Along one side of a lift platform, between two guardrail posts, feet and dropped tools must not slip over the edge. The posts are 31.75 mm square, stand on the floor and are 325.4 mm apart, face to face. The barrier rises at least 90 mm from the floor, without a gap beneath it, and mustn't stand further into the platform than the posts. It also braces the taller post, whose rail, 1.2 m above the floor, may be pushed lengthwise with 500 N. One per machine, 400 a year, used indoors.

A lengthwise push of 500 N at 1.2 m puts 600 N·m into the post's foot, so the barrier should be a stiff beam and not just a strip of sheet. I take rectangular tube, 101.6 mm high and 31.75 mm wide, in S355 with a 3 mm wall. Its width equals the posts', so its faces are flush with theirs, and its height clears the 90 mm asked for.

Welded to the post over its full height, it takes the moment as a couple of about 6 kN over 101.6 mm. With a section modulus of some 17,100 mm³ it bends at 35 MPa.

The ends are sawn square to 325.4 mm, and the posts close them. The lower face lies on the floor and is welded to it, so nothing can roll under.

The part in CadQuery (millimetres):

```python
"""Far toe board."""

import cadquery as cq

IN = 25.4
TUBE = 1.25 * IN
HEAVY = 3
DECK_X = 445
FAR_POST_X = 72
SHORT_POST_X = DECK_X - TUBE / 2
TOE_H = 4 * IN
length = SHORT_POST_X - FAR_POST_X - TUBE
w = TUBE
h = TOE_H
wall = HEAVY

bore = (
    cq.Workplane("YZ")
    .rect(w - 2 * wall, h - 2 * wall)
    .extrude(length)
    .edges("|X")
    .fillet(1)
)

result = (
    cq.Workplane("YZ")
    .rect(w, h)
    .extrude(length)
    .edges("|X")
    .fillet(wall + 1)
    .cut(bore)
)
```
